Carrier for motor, idler and brake inside an actuator. Datum: screw axis and the rear cover's seat; z rearward, mm.
- Cover: M4 threads at (±25, 28) and (-14, 96); 6 mm dowels at (±26.3, -30).
- Steel brake sleeve on the axis: 54.09 outside, z -17 to 4.4, 11.9 N m, up to 120 °C. A 41 lobe turns in its front end.
- Idler at (10, 49): bush with 16 spigot, flange seat at z = -14. Its wheel, 37.2 across, starts at z = -10.8; its gear, 42 across, at z = -0.8.
- Motor at (5, 72.1): face at z = -20, pilot 22, two M4 on 38.
- Upright control board, back at x = -22.2: M3 screws at y = 40 and 80, z = -11.
- Flat limit board, back at y = 23.6: M3 screw at x = -5.2, z = -28.5.
- 20,000 a year.

Gear centres, sleeve and motor all depend on one piece, so it is a casting whose bores are milled in place.

The sleeve decides the metal. Of its 0.09 mm interference a 100 K rise takes about 0.054 mm in aluminium, but 0.081 in zinc, which would leave it almost loose. So the plate is A380.

The plate is 4 mm thick, with an arm running out to each of five posts that stand on the cover. Two posts slide over the dowels and three take screws.

A collar with a wall of about 3 mm grips the sleeve, which rests on a shelf at its front. The collar stops at z = -1.8, because the idler gear's tips pass 29 mm from the axis, inside the collar's 30 mm radius. The sleeve itself, at 27 mm, passes them.

Small lugs carry the boards. Their seats are milled square, since draft would tilt the boards.

The part in build123d (millimetres):

```python
"""Motor plate."""

from functools import cache
from math import atan2, degrees, hypot, radians, sqrt, tan
from build123d import *

DRAFT = 0.5
PLATE_M = 4
BOARD_M = 3
SLOT_Y = 22
PLATE_Z, PLATE_T = -20, 4
SLEEVE_D = 54
SLEEVE_Z = -17
LOBE_D = 41
FINE, PINION_TEETH, PINION_SHIFT, WHEEL_TEETH = 0.6, 18, 0.4, 60  # the profile shift thickens the pinion's roots and rim
COARSE, IDLER_TEETH, OUTPUT_TEETH = 2, 19, 31
WHEEL_W = 10
IDLER_X, MOTOR_X = 10, 5
IDLER = (IDLER_X, sqrt((COARSE * (IDLER_TEETH + OUTPUT_TEETH) / 2) ** 2 - IDLER_X**2))
MOTOR = (MOTOR_X, IDLER[1] + sqrt((FINE * ((PINION_TEETH + WHEEL_TEETH) / 2 + PINION_SHIFT)) ** 2 - (MOTOR_X - IDLER_X) ** 2))
WHEEL_Z = -10.8
BUSH_D = 16
BUSH_T = 3
END_PLAY = 0.2
FRONT_BUSH_Z = WHEEL_Z - END_PLAY - BUSH_T
MOTOR_D = 52
MOTOR_BORE = 22.03
MOTOR_PCD = 38
MOTOR_SCREWS = [(MOTOR[0] + side * MOTOR_PCD / 2, MOTOR[1]) for side in (1, -1)]
PLATE_SCREWS, DOWELS = [(25, 28), (-25, 28), (-14, 96)], [(26.3, -30), (-26.3, -30)]
DOWEL_SLIP = 6.03
PCB_T = 1.6
BOARD_X = -22.2
BOARD_Y = 33
BOARD_Z = -5
BOARD_H = 53
BOARD_HOLES = [(6, 7), (6, 47)]
LIMIT_W = 22.4
LIMIT_Y = SLOT_Y + PCB_T
LIMIT_Z = -20.5
LIMIT_HOLE = (8, 6)
LIMIT_SCREW, LUG_W = (LIMIT_HOLE[1] - LIMIT_W / 2, LIMIT_Y, LIMIT_Z - LIMIT_HOLE[0]), 7
LOW = (Align.CENTER, Align.CENTER, Align.MIN)
CUT = Mode.SUBTRACT


def rounds(places, d, z0, z1, draft=0, mode=Mode.ADD):
    """Bosses or holes along Z: d across at z0, widening by draft toward z1."""
    ends = sorted([(z0, d / 2), (z1, d / 2 + abs(z1 - z0) * tan(radians(draft)))])
    with Locations(*[(p[0], p[1], ends[0][0]) for p in places]):
        if draft:
            Cone(ends[0][1], ends[1][1], abs(z1 - z0), align=LOW, mode=mode)
        else:
            Cylinder(d / 2, abs(z1 - z0), align=LOW, mode=mode)


def pad(x0, x1, y0, y1, z0, z1, draft=DRAFT, r=1, mode=Mode.ADD):
    """A round-cornered pad or pocket along Z, widening by draft toward z1."""
    with BuildSketch(mode=Mode.PRIVATE) as start:
        RectangleRounded(abs(x1 - x0), y1 - y0, r)
    grow = abs(z1 - z0) * tan(radians(draft))
    with BuildSketch(mode=Mode.PRIVATE) as end:
        RectangleRounded(abs(x1 - x0) + 2 * grow, y1 - y0 + 2 * grow, max(r + grow, 0.3))
    loft([s.sketch.moved(Pos((x0 + x1) / 2, (y0 + y1) / 2, z)) for s, z in ((start, z0), (end, z1))], ruled=True, mode=mode)


@cache
def plate_casting():
    with BuildPart() as plate:  # its posts seat on the rear cover, at z = 0
        with BuildSketch(Plane.XY.offset(PLATE_Z)):
            with Locations((BOARD_X + 1.5, 0)):
                Rectangle(24.5 - BOARD_X, BOARD_Y + BOARD_H, align=(Align.MIN, Align.MIN))
            with Locations(MOTOR):
                Circle(MOTOR_D / 2 + 0.5)
            for (x, y), width in [(p, 9.8) for p in DOWELS] + [(p, 9.4) for p in PLATE_SCREWS]:  # an arm to each post
                with Locations((x, y)):
                    Circle(width / 2)
                    Rectangle(hypot(x, y), width, rotation=degrees(atan2(-y, -x)), align=(Align.MIN, Align.CENTER))
        extrude(amount=PLATE_T, taper=1)
        rounds([(0, 0)], SLEEVE_D + 6.5, WHEEL_Z + WHEEL_W - 1, PLATE_Z, 1)  # it ends short of the idler gear
        rounds([(0, 0)], LOBE_D + 1.5, PLATE_Z, SLEEVE_Z, 2, CUT)
        rounds([IDLER], BUSH_D + 7, FRONT_BUSH_Z, PLATE_Z + 1, 2)
        rounds(DOWELS, 8.8, 0, PLATE_Z + 1, 1)
        rounds(PLATE_SCREWS, 8.2, 0, PLATE_Z + 1, 1)
        for along, up in BOARD_HOLES:  # lugs for the control board
            pad(BOARD_X - 0.6, BOARD_X + LUG_W, BOARD_Y + up - LUG_W / 2, BOARD_Y + up + LUG_W / 2, PLATE_Z, BOARD_Z - along + 4, -1, 1)
        x, y, z = LIMIT_SCREW  # and one for the limit board
        pad(x - LUG_W / 2 - 0.2, x + LUG_W / 2 + 0.2, y - 0.6, y + LUG_W + 0.2, PLATE_Z, z - 4, -1, 1)
        rounds(MOTOR_SCREWS, 4.4, PLATE_Z, PLATE_Z + PLATE_T, 2, CUT)
    return plate.part


with BuildPart() as plate:
    add(plate_casting())
    rounds([(0, 0)], SLEEVE_D, SLEEVE_Z, 0, mode=CUT)
    rounds([IDLER], BUSH_D, PLATE_Z, FRONT_BUSH_Z, mode=CUT)
    rounds([MOTOR], MOTOR_BORE, PLATE_Z, PLATE_Z + PLATE_T, mode=CUT)
    rounds(DOWELS, DOWEL_SLIP, PLATE_Z, 0, mode=CUT)
    rounds(PLATE_SCREWS, PLATE_M + 0.5, PLATE_Z, 0, mode=CUT)
    with Locations(*[(BOARD_X, BOARD_Y + up, BOARD_Z - along) for along, up in BOARD_HOLES]):  # the boards' seats are milled square
        Box(2, LUG_W + 1, 30, align=(Align.MAX, Align.CENTER, Align.CENTER), mode=CUT)
        Cylinder(BOARD_M / 2, 2 * LUG_W + 1, rotation=(0, 90, 0), mode=CUT)
    with Locations(LIMIT_SCREW):
        Box(LUG_W + 2, 2, 2 * (PLATE_Z - LIMIT_SCREW[2]), align=(Align.CENTER, Align.MAX, Align.CENTER), mode=CUT)
        Cylinder(BOARD_M / 2, 2 * LUG_W + 1, rotation=(90, 0, 0), mode=CUT)

result = plate.part
```
